On each side of a tracked pool robot a cover must close the gear bay, keep the rubber track from walking off, and carry two guide rollers that knock against pool walls at 0.19 m/s. Measured from the robot's middle and the axles' height, the axles lie at y ±158 and their 10 mm ends reach x 194. The track's outer edge is at x 193, and its inside runs at a radius of 51 round them. The wheels end at x 190; inside a radius of 45.5 they are hollow down to x 174.5, round hubs 20 across that reach x 188. A clip 14 across on each axle ends at x 189.2. The chassis wall has its outer face at x 139, and four windows 14.4 × 3 at y ±80, z ±29.6; it is 2.6 thick at the upper two and 3.2 at the lower. A loose pinion at y 92 on one side of the robot, and at y -92 on the other as seen from outside, ends at x 158.5. The rollers, 28 across, turn about upright axes at x 201, y ±190; their brackets seat at x 186.5 with a screw 5.3 above the axles. Roller and bracket together stand from 12 below the axles to 10.8 above. It lives in chlorinated water and sun, and comes off for service. Yearly need: 200,000.

ASA stands sun and chlorine unpainted, and one moulding can hold every function. The cover is a 2.5 mm dish with a radius of 53 at its ends. It overlaps the track's edge by 2 mm at a gap of 0.5, so the track can't walk off.

Because it must stay on under that push, its four clips catch with a square 0.8 mm ledge and are freed by pressing the arms. These end inside the chassis, so for service the basket comes out to reach the front two, and the deck comes off to reach the rear two. Gussets stiffen the long arms up to 20 mm from the barb. Bending the rest by 0.8 strains it by 1.5 × 2.2 × 0.8/20² = 0.7 %. Two slides form the barbs.

Sockets with just under 0.2 of play round the axle ends take side loads. A hollow post holds the pinion in with 0.5 of play. There is one at each end, so the same cover serves both sides. Behind each roller window a 3 mm strap carries the bracket and backs the roller when it hits a wall. The cover itself then needs a firm stop, since after 0.5 its rim would meet the running track and its post the pinion. So the sockets reach in to x 189.5 and meet the axles' clips after 0.3; 1 shorter, they would meet them only after 1.3. A knock at one end also tips the cover about that socket, until the catches toward the other end have taken up their 0.2 of play. The rim's end then comes in by 0.3 + 0.5 × 53/238 = 0.4 before anything bends, still short of the track.

The part in CadQuery (millimetres):

```python
"""Track cover."""

import math
import cadquery as cq

WALL = 2.5
DRAFT, RIB_DRAFT, SHUT_OFF = 1, 0.6, 3  # the last for edges along which the halves of a mould shut on each other
RIB_COVE = 0.8  # radius of inside corners at the roots of ribs and bosses
SMALL, LARGE = 2.9, 3.5  # the two tapping screws
CLEAR = {SMALL: 3.3, LARGE: 3.9}
AXLE_Y, AXLE_Z = 158, 56
AXLE_D = 10
MODULE = 1.5
RING_TEETH = 58
PINION_TEETH = 14
STEP_TEETH = 30
GEAR_X = 159  # inner face of the gears that run in the ring gear
STEP_Y = AXLE_Y - MODULE * (RING_TEETH - PINION_TEETH) / 2
MOTOR_Y = STEP_Y - MODULE * (STEP_TEETH + PINION_TEETH) / 2
COVER_X, COVER_FACE, COVER_R, COVER_CREASE = 193.5, 201, 53, 32
ROLLER_Y = 190
ROLLER_R = 14
ROLLER_Z = 44
ROLLER_H = 13
BRACKET_SEAT, BRACKET_SCREW_Z, STRAP = 186.5, 61.3, 3  # a knock presses the roller against the strap behind it
CLIP_Y, CLIP_Z, CLIP_W, BARB, BARB_PLAY = 80, 30, 14, 0.8, 0.2
BELLY = 12
TUB_X = 135.7


def lean(length, degrees):
    return abs(length) * math.tan(math.radians(degrees))


def pad(w, h, at, start, end, draft):
    """A rectangle extruded along x from start to end; it narrows on the way by the draft, or widens if that is negative."""
    grow = -2 * lean(end - start, draft)
    return (
        cq.Workplane("YZ", origin=(start, *at))
        .rect(w, h)
        .workplane(offset=end - start)
        .rect(w + grow, h + grow)
        .loft(ruled=True)
    )


def peg(y, start, end, d, draft):
    """A circle extruded likewise."""
    cone = cq.Solid.makeCone(
        d / 2, d / 2 - lean(end - start, draft), end - start, cq.Vector(start, y, 0), cq.Vector(1, 0, 0)
    )
    return cq.Workplane(obj=cone)


def panel(w, h, low, high, grow=0):
    """A rectangle with its lower and upper corners rounded, offset outward by grow."""
    return (
        cq.Sketch()
        .rect(w + 2 * grow, h + 2 * grow)
        .vertices("<Y")
        .fillet(low + grow)
        .reset()
        .vertices(">Y")
        .fillet(high + grow)
        .reset()
    )


def rounded_pad(w, h, low, high, at, start, end, draft):
    """The rounded rectangle extruded along x, with draft."""
    far = panel(w, h, low, high, -lean(end - start, draft)).moved(cq.Location(cq.Vector(0, 0, end - start)))
    return cq.Workplane("YZ", origin=(start, *at)).placeSketch(panel(w, h, low, high), far).loft(ruled=True)


def rooted(shape):
    """The rib or boss with a radius round its root, where it stands on the floor."""
    face = cq.Workplane("XY").box(5, 900, 900).translate((floor + 2.5, 0, 0))
    root = cq.selectors.BoxSelector((floor - 0.1, -400, -400), (floor + 0.1, 400, 400), boundingbox=True)
    return shape.union(face).edges(root).fillet(RIB_COVE).cut(face)


def cover_dish(wall=0):
    """The right-hand track cover's outside, or its hollow; z is counted from the axles."""
    rings = [
        (COVER_X - wall, COVER_R - wall + wall * 0.05),
        (COVER_X + 2 - wall * 0.7, COVER_R - 0.05 - wall),
        (COVER_X + 2.8 - wall * 0.9, COVER_R - 2.5 - wall * 0.8),
        (COVER_FACE - 0.3 - wall, COVER_CREASE - wall / 4),
        (COVER_FACE - wall, COVER_CREASE - 8),
    ]
    wires = [cq.Workplane("YZ", origin=(x, 0, 0)).slot2D(2 * (AXLE_Y + r), 2 * r).val() for x, r in rings]
    return cq.Workplane(obj=cq.Solid.makeLoft(wires, True))


WINDOW_LOW, WINDOW_HIGH = ROLLER_Z - AXLE_Z - 2.1, ROLLER_Z + ROLLER_H - AXLE_Z + 10.1  # at the bracket's seat
WINDOW_H, WINDOW_AT = WINDOW_HIGH - WINDOW_LOW, (ROLLER_Y, (WINDOW_LOW + WINDOW_HIGH) / 2)

CLIP_ROOT = COVER_FACE - 2
CLIP_CATCH = TUB_X + 0.1

floor = COVER_FACE - WALL
cover = cover_dish().cut(cover_dish(WALL))

# ribs and straps end in the middle of the wall
core = cover_dish(WALL / 2).union(
    cq.Workplane("XY").box(COVER_X - 180, 400, 100).translate(((COVER_X + 180) / 2, 0, 0))
)

# ribs, clips, sockets on the axles' ends, posts that keep the pinion in, and straps for the rollers
strips = [(270, 1.4, (0, z)) for z in (-14, 14)]
strips += [(1.4, 84, (y, 0)) for y in (-135, -108, -54, 0, 54, 108, 135)]
for w, h, at in strips:
    cover = cover.union(rooted(pad(w, h, at, COVER_X - 2, COVER_FACE, -RIB_DRAFT)).intersect(core))

fittings = []
for s in (1, -1):
    arm = pad(CLIP_W, 1.8, (CLIP_Y, s * CLIP_Z), CLIP_CATCH - 4, CLIP_ROOT, -0.55)
    catch = TUB_X + lean(AXLE_Z + s * CLIP_Z - BELLY - WALL, 0.55) - BARB_PLAY
    edge = CLIP_Z + 1.1
    # a square ledge, since the cover keeps the track on; pressing the arm frees it
    ramp = [
        (CLIP_CATCH - 4, CLIP_Z + 0.5),
        (CLIP_CATCH - 4, CLIP_Z + 0.95),
        (catch - 1, edge + BARB),
        (catch, edge + BARB),
        (catch, CLIP_Z + 0.5),
    ]
    side = cq.Workplane("XZ", origin=(0, CLIP_Y, 0))
    barb = side.polyline([(x, s * z) for x, z in ramp]).close().extrude(6, both=True)
    web = [(156, CLIP_Z - 0.5), (CLIP_ROOT, CLIP_Z - 0.5), (CLIP_ROOT, 14), (COVER_X - 2, 14)]
    gusset = pad(1.1, 20, (CLIP_Y, s * 22), 150, CLIP_ROOT, -0.55).intersect(
        cq.Workplane("XZ", origin=(0, CLIP_Y, 0))
        .polyline([(x, s * z) for x, z in web])
        .close()
        .extrude(2, both=True)
    )
    root = pad(CLIP_W - 2, 1.6, (CLIP_Y, s * (CLIP_Z + 1.2)), COVER_X - 1, CLIP_ROOT, -DRAFT)
    fittings.append(rooted(arm).union(barb).union(rooted(root)).union(gusset))

# in a knock they meet the axles' clips before the rim meets the track
fittings.append(
    rooted(peg(AXLE_Y, COVER_X - 4, CLIP_ROOT, AXLE_D + 4, -DRAFT)).cut(
        peg(AXLE_Y, COVER_X - 5, floor, AXLE_D + 0.4, 0.5)
    )
)
fittings.append(
    rooted(peg(MOTOR_Y, GEAR_X, CLIP_ROOT, 13, -0.55).cut(peg(MOTOR_Y, GEAR_X, floor, 10.6, 0.55)))
)
fittings.append(
    rounded_pad(14, WINDOW_H + 5.4, 1, 1, WINDOW_AT, BRACKET_SEAT - STRAP, COVER_FACE, -DRAFT).intersect(core)
)
for fitting in fittings:
    cover = cover.union(fitting).union(fitting.mirror("XZ"))

screw_hole = (
    cq.Workplane("YZ", origin=(BRACKET_SEAT - STRAP, ROLLER_Y, BRACKET_SCREW_Z - AXLE_Z))
    .circle(CLEAR[SMALL] / 2)
    .extrude(STRAP)
)
roller_window = rounded_pad(2 * ROLLER_R, WINDOW_H, 2.6, 6.6, WINDOW_AT, BRACKET_SEAT, COVER_FACE + 1, -SHUT_OFF)
for opening in (screw_hole, roller_window):
    cover = cover.cut(opening).cut(opening.mirror("XZ"))

result = cover
```
